This hood covers the display and key electronics at the front of a 34 kg bench thermal cycler, 600 a year, exposed to water and 70% ethanol. From the outer face of the chassis's 2 mm end wall (x forward), its middle (y) and the bench (z), the wall ends at z 156.8 and has M4 threads at y ±195, z 149.5; a floor plate, screwed to the wall at z 68, has its top at z 56.5 and screw holes at x 109, y ±215; a 380 x 110 mm fascia, sloping 36 degrees forward, has its underside centred at x 63, z 118.5, with boards below it within ±170 by ±43 mm; and a 2 mm sponge strip, at x −9 to −3, y ±66 on a ledge at z 155.6, needs 30% squeeze. The cover behind the hood ends at x −10.2, the chassis's corners, at y ±235, end at z 152.5, and a plinth below reaches x 25 and z 50.8. A carrier lifts 170 N by the front edge, at x 120.

The hood has to hold a sloping fascia, close a seal and pass a carrier's lift into the end wall. I mould it in flame-retardant PC-ABS V0, because it encloses electronics, with 3 mm walls.

- Two hooks, 30 mm wide and 3.1 mm thick, hang from the roof behind the end wall and are screwed to it. The lift pulls 170 x 120 / 81.5 / 2 = 125 N on each. The screw sits 7.5 mm below the roof, so the root sees 125 x 7.5 / 47 mm³ = 20 MPa. A sharp corner about doubles that locally, so the rear corner, which is the one in tension, has a radius of 1.5 mm. That holds the peak to about 1.2 times, or 24 MPa. The front corner is in compression and stays sharp, because the end wall's top is only 0.2 mm below the roof.
- The roof's underside is at z 157, which squeezes the strip from 2 to 1.4 mm.
- The fascia's recess has a sloping floor but upright walls with 1 degree of draft, so it needs no slide there. A ledge 8 to 10 mm wide carries the fascia, and the opening inside it clears the boards.
- Two bosses stand on the floor plate and take its screws.

Ethanol on the loaded hooks is still to be tested.

The model, in build123d:

```python
"""Console: the hood. The origin is on the bench under the middle of the chassis, so the end wall's outer face, the brief's x = 0, is at x = 233 here."""

import math
from build123d import *

HALF_L, HALF_W = 233, 235  # to the outside of the end walls; to the corners
SEAM_Z = 51
LIP_Z = 153
TOP_Z = 160
BAY_END = 223
STEEL = 2
HEAVY = 3
DRAFT = 1
GAP = 0.2
M4_CLEAR = 4.5
PILOT = 2.8
BOSS = 7


def pair(a, b):
    return [(-a, b), (a, b)]


PLINTH_X = 258
NOSE_X = 354
FLOOR_Z = 56.5
CONSOLE_SCREWS = [(342, -215), (342, 215)]
FLOOR_X = NOSE_X - 4
HOOK_SCREWS, HOOK_X = pair(195, 149.5), HALF_L - STEEL - HEAVY
SLOPE = 36  # of the console's face
FACE = Plane((296, 0, 118.5), (0, 1, 0), (math.sin(math.radians(SLOPE)), 0, math.cos(math.radians(SLOPE))))
CUT, KEEP = Mode.SUBTRACT, Mode.INTERSECT
STANDING = (Align.CENTER, Align.CENTER, Align.MIN)


def at_x(x):
    """Sketch plane in y and z; it extrudes toward +x."""
    return Plane.YZ.offset(x)


def at_y(y):
    """Sketch plane in x and z; it extrudes toward -y."""
    return Plane.XZ.offset(-y)


def at_z(z):
    return Plane.XY.offset(z)


def pad(plane, size, depth, at=((0, 0),), r=0, taper=0, both=False, mode=Mode.ADD):
    """Sketches rectangles, with corners of radius r, and extrudes them."""
    with BuildSketch(plane) as sketch:
        with Locations(*at):
            if 2 * r == min(size):
                SlotOverall(max(size), min(size), rotation=90 * (size[1] > size[0]))
            elif r:
                RectangleRounded(*size, r)
            else:
                Rectangle(*size)
    extrude(sketch.sketch, depth, dir=plane.z_dir, taper=taper, both=both, mode=mode)


def span(plane, u, v, depth, **more):
    """A pad from u[0] to u[1] and from v[0] to v[1]."""
    pad(plane, (u[1] - u[0], v[1] - v[0]), depth, [(sum(u) / 2, sum(v) / 2)], **more)


def profile(plane, points, depth, r=0, taper=0, both=False, mode=Mode.ADD):
    """Sketches a polygon, with corners of radius r, and extrudes it."""
    with BuildSketch(plane) as sketch:
        Polygon(*points, align=None)
        if r:
            fillet(sketch.vertices(), r)
    extrude(sketch.sketch, depth, dir=plane.z_dir, taper=taper, both=both, mode=mode)


def posts(plane, points, d, depth, taper=0, mode=Mode.ADD):
    """Round bosses that stand on a plane and narrow away from it."""
    tip = d / 2 - abs(depth) * math.tan(math.radians(taper))
    with Locations(*[plane.location * Pos(*p) * Rot(180 * (depth < 0), 0, 0) for p in points]):
        if taper:
            Cone(d / 2, tip, abs(depth), align=STANDING, mode=mode)
        else:
            Cylinder(d / 2, abs(depth), align=STANDING, mode=mode)


def holes(plane, points, d, depth, taper=0):
    posts(plane, points, d, depth, taper, CUT)


def roots(room):
    """The edges where bosses, collars and recesses leave the main face of a moulding."""
    return max((face.inner_wires() for face in room.faces()), key=len).edges()


def round_room(room, axis, wall):
    """Rounds the room in a moulding with half its wall, but for the mouth, which lies farthest along the axis."""
    fillet(room.edges() - room.faces().sort_by(axis)[-1].edges(), wall / 2)


CONSOLE_RIM = [(180, TOP_Z), (BAY_END + GAP, TOP_Z), (BAY_END + 3 * GAP, LIP_Z + 2 * GAP), (HALF_L + GAP, LIP_Z),
               (HALF_L + 1.2, SEAM_Z), (PLINTH_X + 30, SEAM_Z), (FLOOR_X, 55), (NOSE_X + 40, 55)]


def console_underside():
    with BuildPart() as under:
        profile(at_y(0), CONSOLE_RIM + [(NOSE_X + 40, 30), (180, 30)], HALF_W + 40, both=True)
    return under.part


def console_body(inset=0):
    """The outside of the console with the fascia's recess; with an inset, the room in it."""
    with BuildPart() as recess:
        span(at_z(TOP_Z), (250.5 - inset, 344 + inset / 2), (-192 - inset, 192 + inset), -90, r=3 + inset, taper=DRAFT)
        split(bisect_by=FACE.offset(-inset))
    with BuildPart() as body:
        with BuildSketch(at_y(0)):
            with BuildLine():
                Polyline((NOSE_X, 76), (NOSE_X + 0.7, 40), (200, 40), (200, TOP_Z), (238, TOP_Z))
                ThreePointArc((238, TOP_Z), (302, 125.5), (NOSE_X, 76))
            make_face()
            if inset:
                offset(amount=-inset)
        extrude(amount=HALF_W + 5, both=True)
        span(at_z(SEAM_Z - 1), (190, 380), (-HALF_W + inset, HALF_W - inset), 120, taper=0.6, mode=KEEP)
        if inset:
            round_room(body, -Axis.Z, inset)
        add(recess.part, mode=CUT)
        fillet(roots(body) if inset else body.faces().filter_by(FACE).edges(), HEAVY / 4)  # as much as the shallow recess and its fascia allow
    return body.part


def console_moulding():
    with BuildPart() as room:
        add(console_body(HEAVY))
        posts(at_z(FLOOR_Z), CONSOLE_SCREWS, BOSS, 40, -0.6, CUT)
    with BuildPart() as hooks:  # over the end wall
        pad(at_z(TOP_Z - 1), (2 * HEAVY + 0.1, 30), -16, [(HOOK_X, y) for y, _ in HOOK_SCREWS], taper=0.6)
        behind = [(HOOK_X - 20, TOP_Z - HEAVY), (HOOK_X - 0.03, TOP_Z - HEAVY), (HOOK_X + 0.17, 138), (HOOK_X - 20, 138)]
        profile(at_y(HALF_W), behind, 2 * HALF_W, r=HEAVY / 2, mode=CUT)  # leaves a radius under the roof, where a lift puts the hooks in tension
    with BuildPart() as console:
        add(console_body())
        add(room.part, mode=CUT)
        add(console_underside(), mode=CUT)
        add(hooks.part)
        span(at_z(TOP_Z), (257, 336), (-183, 183), -90, r=3, taper=DRAFT, mode=CUT)
        holes(at_z(FLOOR_Z), CONSOLE_SCREWS, PILOT + 0.1, 27, 0.5)
    return console.part


with BuildPart() as console:
    add(console_moulding())
    holes(at_x(HOOK_X - 1), HOOK_SCREWS, M4_CLEAR, 5)  # screwed to the end wall, so that the instrument may be lifted by it

result = console.part
```
